- Fixed stub on which one road wheel of a tracked robot turns.
- All distances run outward from the side plate's outer face.
- Plate: a round hole or a slot, 4.5 mm wide, for an M4 screw from inside that reaches 5 to 6 mm past the face. The plate is thin aluminium, so the load must be spread.
- Inner bearing: 6 mm bore, inner ring 7 mm across, from 17.4 to 20.4.
- Outer bearing: 4 mm bore, from 36.6 to 39.6.
- Both inner rings slide on. The wheel needs about 0.4 mm of end play and must not come off.
- Worst load: 176 N across the axis at 34 mm, from a jammed track.
- Room: the track runs from 15 to 60 mm; nothing may stand out past it.
- Indoor air, no oil. 6,000 a year.

Bending decides the diameters. At the inner bearing's shoulder the moment is 176 x 16.6 = 2,920 N mm, or 140 MPa in the 5.97 mm journal. Behind it an 8 mm neck, hollowed by the M4 thread, sees 176 x 31.5 / 47 = 118 MPa. Free-cutting steel 11SMnPb30 bears both and turns quickly; black zinc keeps off rust.

The bar is a 16 mm hexagon. A slice 2.5 mm thick is left as a foot, which spreads the load on the plate and gives a spanner its grip. A 1 mm radius joins foot and neck.

The neck ends at 17.4 with a chamfer down to 7 mm, so that it touches only the bearing's inner ring. The 3.97 mm tip begins at 35.5, clear of the outer bearing. The axle ends at 40, where an M2 screw head seats on steel and leaves the ring 0.4 mm of play.

CAD program (FreeCAD, mm):

```python
"""Axle. A wide hexagon foot with an M4 thread, a neck, the journal for an MF106ZZ, and a tip for an MF84ZZ with an M2 thread."""

import math
import FreeCAD as App
import Part
from FreeCAD import Vector

# d, pitch, core
M2 = (2, 0.4, 1.6)
M4 = (4, 0.7, 3.3)
DRILL_POINT = 118
RUN_OUT = 3  # pitches of drilled hole under a blind thread
MOUTH = 0.15  # countersink beyond a thread's diameter
DISC_T = 2
WHEEL_SPACER = 17
SMALL_BEARING_BORE = 4  # MF84ZZ, in the outer disc
LARGE_BEARING_BORE, LARGE_BEARING_INNER_RING = 6, 7  # MF106ZZ, in the inner disc
FLANGE_W = 0.6
END_PLAY = 0.4  # of a wheel between the axle's shoulder and the end screw; it takes the scatter of discs and spacers
DISC_Y = 113  # inner face of all inner discs
WHEEL_OUT = DISC_Y + 2 * DISC_T + WHEEL_SPACER
FRAME_WIDTH = 190
OUTSIDE_Y = FRAME_WIDTH / 2
M4_DEPTH, M2_DEPTH = 9, 6.5
FOOT_AF, FOOT_T = 16, 2.5
NECK_D, NECK_ROUND = 8, 1
NECK_CHAMFER = (NECK_D - LARGE_BEARING_INNER_RING) / 2  # so that the shoulder touches the inner ring only
JOURNAL_PLAY, JOURNAL_ROUND, JOURNAL_CHAMFER = 0.03, 0.2, 0.3  # the zinc takes 0.01 of the play
JOURNAL_D, TIP_JOURNAL_D = LARGE_BEARING_BORE - JOURNAL_PLAY, SMALL_BEARING_BORE - JOURNAL_PLAY
TIP_LENGTH = 4.5  # its step stays clear of the small bearing
SHOULDER_Z = DISC_Y - FLANGE_W - OUTSIDE_Y
AXLE_LENGTH = WHEEL_OUT + FLANGE_W + END_PLAY - OUTSIDE_Y


def hexagon_face(across_flats):
    """Two flats face +x and -x."""
    corner_r = across_flats / 2 / math.cos(math.radians(30))
    angles = [math.radians(30 + 60 * i) for i in range(6)]
    points = [Vector(corner_r * math.cos(a), corner_r * math.sin(a), 0) for a in angles]
    return Part.Face(Part.makePolygon(points + points[:1]))


def point_length(drill):
    return drill / 2 / math.tan(math.radians(DRILL_POINT / 2))


def tapped_hole(thread, depth):
    """The room of a countersunk, tapped hole that runs down from z = 0 and ends in the drill's point."""
    d, pitch, core = thread
    r, core_r, drilled = d / 2, core / 2, depth + RUN_OUT * pitch
    profile = [(0, 0), (0, -drilled - point_length(core)), (core_r, -drilled), (core_r, -depth), (r, -depth), (r, -MOUTH), (r + MOUTH, 0), (0, 0)]
    face = Part.Face(Part.makePolygon([Vector(x, 0, z) for x, z in profile]))
    return face.revolve(Vector(0, 0, 0), Vector(0, 0, 1), 360)


FROM_BELOW = App.Placement(Vector(0, 0, 0), App.Rotation(Vector(1, 0, 0), 180))


def rim(part, d, z):
    """The round edge of that diameter at that height."""
    return [e for e in part.Edges if isinstance(e.Curve, Part.Circle)
            and abs(2 * e.Curve.Radius - d) < 0.001 and abs(e.Curve.Center.z - z) < 0.001]


bar, foot_thread, end_thread = hexagon_face(FOOT_AF), tapped_hole(M4, M4_DEPTH), tapped_hole(M2, M2_DEPTH)
step_z = AXLE_LENGTH - TIP_LENGTH
axle = bar.extrude(Vector(0, 0, FOOT_T)).multiFuse([
    Part.makeCylinder(NECK_D / 2, SHOULDER_Z),
    Part.makeCylinder(JOURNAL_D / 2, step_z),
    Part.makeCylinder(TIP_JOURNAL_D / 2, AXLE_LENGTH),
]).removeSplitter()
axle = axle.makeFillet(NECK_ROUND, rim(axle, NECK_D, FOOT_T))
axle = axle.makeFillet(JOURNAL_ROUND, rim(axle, JOURNAL_D, SHOULDER_Z) + rim(axle, TIP_JOURNAL_D, step_z))
axle = axle.makeChamfer(NECK_CHAMFER, rim(axle, NECK_D, SHOULDER_Z))
axle = axle.makeChamfer(JOURNAL_CHAMFER, rim(axle, JOURNAL_D, step_z) + rim(axle, TIP_JOURNAL_D, AXLE_LENGTH))
axle = axle.cut(foot_thread.transformed(FROM_BELOW.toMatrix()))
axle = axle.cut(end_thread.translated(Vector(0, 0, AXLE_LENGTH)))

result = axle
Part.show(result)
```
